- End plate of a floating brush head; carries the brush's bearing and its belt drive.
- Datum: brush axis, x away from the robot, z up. Glass at z = -62; stay above -22.
- Beam end, 20 x 60, centred at (-90, 46): M5 threads at z = 26, 46, 66. Bracket nut M5 at (-117, 66).
- Gearmotor at (-152.3, 40): pilot 25, four M5 on a 42 circle; 3 mm of belt adjustment.
- Bearing unit: 12 mm shaft, M6 screws at x = ±24. The roller must drop out downward.
- Sensor bracket: M5 screws at (40.5, 46) and (55.5, 46).
- Sheet hood lies on the edge through (-86, 76), (13, 76), (66, 59), (66, 10): M3 screws at (-47, 76), (-2, 76), (66, 26).
- Belt pull 280 N; wet; 200 a year.

Motor and bearing sit on the same plate, so the belt's pull closes within it and their distance doesn't depend on the beam. I cut it by laser from 6.35 mm 6061. That thickness holds six turns of the bearing's M6 screws and leaves 1.7 mm beside the M3 threads in the edge for hood and cover.

The outline follows the hood in front and reaches back to x = -184 round the motor. Its lowest edge is at z = -16, above the limit.

A 16 mm slot, open below, lets the 12 mm shaft drop out with its bearing. The motor's pilot hole and screw holes are slots with 3 mm of travel, which tension the belt. Four countersunk M5 screws centre the plate on beam and bracket. Threads and countersinks are drilled in a jig after cutting.

Open on the outer face, the belt and its pulleys could draw a hand in at 280 N. The plate therefore has two M4 threads, at (-176, 68) and (-20, 68), and an M3 thread in its lower edge, at (-93, 0), for a cover over belt and pulleys; held at the top alone, the sheet would spring open below. I have asked the cover's designer for 1.2 mm sheet, 37 mm deep inside; the pulleys stand out 35.7 mm. The brush pulley reaches z = -21.3, so no sheet fits under it above the limit: the underside of the cover's floor stays at z = -21.5, with a window of 22 x 21 mm that the pulley fills to within 3 mm. The brush must not run without this cover. Between motor and brush the plate's lower edge runs straight from (-150, 16) to (-36, -16), 5 mm below the belt. If it stayed level with the beam's foot as far as the brush, the belt would hang more than 20 mm below it, where a hand could reach it from behind. The straight edge leaves the sensor's lead no way between belt and plate, so I have asked the harness's designer to take it over the plate's top edge behind the beam, between x = -184 and -100.

CAD program (build123d, mm):

```python
"""Front drive plate.

The brush axis is at x = 492, y = 62, and y points up (the brief's z).
The outer face, with bearing, belt and countersinks, is z = 0; beam and motor lie on z = 6.35.
"""

import math
from build123d import *

PLATE = 6.35
PITCH = {3: 0.5, 4: 0.7, 5: 0.8, 6: 1, 8: 1.25, 12: 1.75}
CLEAR = {3: 3.4, 4: 4.5, 5: 5.5, 6: 6.6, 8: 9}
SUNK_HEAD = {4: 8.96, 5: 11.2}  # ISO 10642
BEAM_X = 402
BEAM_W = 20
BEAM_H = 60
BEAM_Z = 108
BEAM_BACK, BEAM_FRONT, BEAM_TOP, BEAM_FOOT = BEAM_X - BEAM_W / 2, BEAM_X + BEAM_W / 2, BEAM_Z + BEAM_H / 2, BEAM_Z - BEAM_H / 2
SLOTS = (-20, 0, 20)
BRUSH_X = 492
BRUSH_Z = 62
UNIT_HOLES = 48
SHAFT_HOLE = 16
BELT_PITCH = 5
BELT_TEETH = 85
BIG_TEETH = 24
SMALL_TEETH = 20
BIG_R, SMALL_R = (n * BELT_PITCH / math.tau for n in (BIG_TEETH, SMALL_TEETH))
BELT_RUN = (BELT_TEETH - (BIG_TEETH + SMALL_TEETH) / 2) * BELT_PITCH / 2
BELT_CENTRES = BELT_RUN - (BIG_R - SMALL_R) ** 2 / (2 * BELT_RUN)
BRUSH_MOTOR_Z = 102
GEARHEAD_PILOT = 25
GEARHEAD_PCD = 42
MOTOR_SLIP = 3
BELT_SLOPE = math.asin((BRUSH_MOTOR_Z - BRUSH_Z) / BELT_CENTRES)
BRUSH_MOTOR_X = BRUSH_X - BELT_CENTRES * math.cos(BELT_SLOPE)
PLATE_TIP, PLATE_LUG, PLATE_KNEE, PLATE_LOW = 530, 308, 450, 46
BELT_EDGE = [(342, BEAM_FOOT), (PLATE_KNEE + 6, PLATE_LOW)]  # the lower edge runs straight between these, below the belt
COVER_SCREWS = [(316, 130), (472, 130)]  # M4, for the cover over belt and pulleys
PLATE_SLOT_Z, PLATE_SLOT = 114, (22, 8)  # only for a plate without a hood; not cut here
ANGLE_HOLES = (10, 17)
HOOD = [(406, BEAM_TOP), (505, BEAM_TOP), (558, 121), (558, 72)]  # its inside
HOOD_R = 1.6
HOOD_SCREW_X = (445, 490)
HOOD_LIP_Z = 88
EYE_X = 540
EYE_HOLES = 15
ADD, CUT = Mode.ADD, Mode.SUBTRACT


def rod(d, z0, z1, mode=ADD):
    with Locations((0, 0, (z0 + z1) / 2)):
        Cylinder(d / 2, abs(z1 - z0), mode=mode)


def holes(d, spots):
    """Round holes in the open sketch."""
    with Locations(*spots):
        Circle(d / 2, mode=CUT)


def tapped(d, depth):
    """A blind thread down from the present locations, with its core drilled three pitches on."""
    rod(d, -depth, 0, CUT)
    rod(d - PITCH[d], -depth - 3 * PITCH[d], 0, CUT)


def facing(origin, normal):
    return Location(Plane(origin, z_dir=normal))


def ring_of(pcd, middle=(0, 0), start=45):
    return [(middle[0] + pcd / 2 * math.cos(a), middle[1] + pcd / 2 * math.sin(a)) for a in (math.radians(start + 90 * k) for k in range(4))]


def rounded(corners, plane=Plane.XY):
    """An outline through corners (x, y, radius)."""
    with BuildSketch(plane) as sketch:
        Polygon(*[c[:2] for c in corners], align=None)
        for x, y, r in corners:
            if r:
                fillet(sketch.vertices().sort_by_distance((x, y, 0))[0], r)
    return sketch.sketch


driven = True
hooded = True

back = PLATE_LUG if driven else BEAM_BACK
nose = [(HOOD[2][0], PLATE_LOW, 16), (*HOOD[2], HOOD_R), (*HOOD[1], HOOD_R)] if hooded else [(PLATE_TIP, PLATE_LOW, 16), (PLATE_TIP, BEAM_TOP, 3)]
outer = lambda x, z: facing((x, z, 0 if driven else PLATE), (0, 0, -1 if driven else 1))
corner = BEAM_BACK - ANGLE_HOLES[1] if driven else BEAM_FRONT + ANGLE_HOLES[1]
with BuildPart() as plate:
    with BuildSketch():
        add(rounded([(back, BEAM_TOP, 3), (back, BEAM_FOOT, 3), (BELT_EDGE[0][0] if driven else PLATE_KNEE, BEAM_FOOT, 8), (PLATE_KNEE + 6, PLATE_LOW, 12), *nose]))
        with Locations((BRUSH_X, BRUSH_Z - SHAFT_HOLE)):  # open below: the roller drops out with its bearings
            SlotCenterToCenter(2 * SHAFT_HOLE, SHAFT_HOLE, rotation=90, mode=CUT)
        holes(6, [(BRUSH_X + s * UNIT_HOLES / 2, BRUSH_Z) for s in (-1, 1)])
        if hooded:
            holes(5, [(EYE_X + s * EYE_HOLES / 2, BEAM_Z) for s in (-1, 1)])
        else:
            with Locations((BRUSH_X, PLATE_SLOT_Z)):
                SlotOverall(*PLATE_SLOT, mode=CUT)
        if driven:
            holes(4, COVER_SCREWS)
            with Locations((BRUSH_MOTOR_X, BRUSH_MOTOR_Z)):
                SlotCenterToCenter(MOTOR_SLIP, GEARHEAD_PILOT + 0.4, mode=CUT)
                with Locations(*ring_of(GEARHEAD_PCD)):
                    SlotCenterToCenter(MOTOR_SLIP, CLEAR[5], mode=CUT)
    extrude(amount=PLATE)
    with Locations(*[outer(BEAM_X, BEAM_Z + z) for z in SLOTS], outer(corner, BEAM_Z + SLOTS[2])):
        CounterSinkHole(CLEAR[5] / 2, SUNK_HEAD[5] / 2, counter_sink_angle=90)
    if hooded:
        with Locations(*[facing((x, BEAM_TOP, PLATE / 2), (0, 1, 0)) for x in HOOD_SCREW_X], facing((HOOD[2][0], HOOD_LIP_Z, PLATE / 2), (1, 0, 0))):
            tapped(3, 8)
    if driven:  # the cover's floor is screwed to the middle of the straight edge
        (x0, y0), (x1, y1) = BELT_EDGE
        with Locations(facing(((x0 + x1) / 2, (y0 + y1) / 2, PLATE / 2), (y1 - y0, x0 - x1, 0))):
            tapped(3, 8)

result = plate.part
```
